- Insulating cover over a notch in the front left corner of a steel inverter housing, where two live copper links (750 V) pass through.
- Datum: housing's outer side x 0, inwards positive; housing's front face y 0, rear positive; lower fixing screw z 0.
- Notch: z 40 to 168, round the corner from x 15 on the face to y 8 on the side. At x 15 it opens into a wide window in the face, so no steel bounds it there.
- Links: 40 wide, centred on z 72 and 137, between x 12.4 and 15.8. They are already in place when this part is fitted, from the side.
- Fixing: M4 threads in the side at y 17, z 0 and 159.
- A 1.9 mm panel lies on the front face up to z 20.
- It must not feed a fire.
- 1,500 a year.

The notch goes round a corner, so the cover does too: an L of 1 mm flame-retardant polycarbonate. It is 183 high, which covers the notch and both screws. One leg lies 25 mm back along the side, and the other crosses the front to x 15.3.

The front leg stands 1.9 mm off the face, because its lower end has to lie over the panel. Where the links come through, the free edge has two notches 42 high, 1 mm clear of the copper. They are open at the edge, so the strip can be pushed on from the side after the links are fitted; closed holes would have to be threaded over them first.

Nothing loads it but its own few grams, so 1 mm is enough, and two 4.5 mm holes take nylon screws that bring no metal near the links. A steel-rule die cuts the blank cheaply, and the corner is folded warm.

The model, in OpenSCAD:

```openscad
/*
Edge strip.

x 0 is the middle of the housing, whose outer side lies at x -245; y 0 is its front face; the lower screw is at z 325.
*/

$fn = 96;

T = 1.9;
CU = 3.42;
STRIP_T = 1;
CLEAR = 4.5;     // clearance hole of a 4 mm screw
HALF = 245;
FLANGE = 25;
RAIL_LEFT = -236;
STRIP_Z = [313, 496];
STRIP_SCREWS = [[17, 325], [17, 484]];
LINK_W = 40;
PLUS_LINK = 462;
MINUS_LINK = 397;

x = -HALF - STRIP_T / 2;
y = -T - STRIP_T / 2;
edge = RAIL_LEFT + 2 * CU - 0.5;
h = STRIP_T / 2;
bend = 1.5 * STRIP_T;     // radius at the middle of the sheet
eps = 0.01;

function bend_arc(r, from, to) = [
    for (i = [0 : $fn / 4])
        let (a = from + (to - from) * i / ($fn / 4))
        [x + bend + r * cos(a), y + bend + r * sin(a)]
];

// A sheet with one upright bend
module strip() {
    translate([0, 0, STRIP_Z[0]])
        linear_extrude(STRIP_Z[1] - STRIP_Z[0])
            polygon(concat(
                [[x - h, FLANGE]],
                bend_arc(bend + h, 180, 270),
                [[edge, y - h], [edge, y + h]],
                bend_arc(bend - h, 270, 180),
                [[x + h, FLANGE]]
            ));
}

module notches() {
    start = RAIL_LEFT + CU - 1;
    for (z = [PLUS_LINK, MINUS_LINK])
        translate([start, y - 1, z - LINK_W / 2 - 1])
            cube([edge - start + eps, 1 - y, LINK_W + 2]);
}

module screws() {
    for (p = STRIP_SCREWS)
        translate([x, p[0], p[1]])
            rotate([0, 90, 0])
                cylinder(d = CLEAR, h = 8, center = true);
}

difference() {
    strip();
    notches();
    screws();
}
```
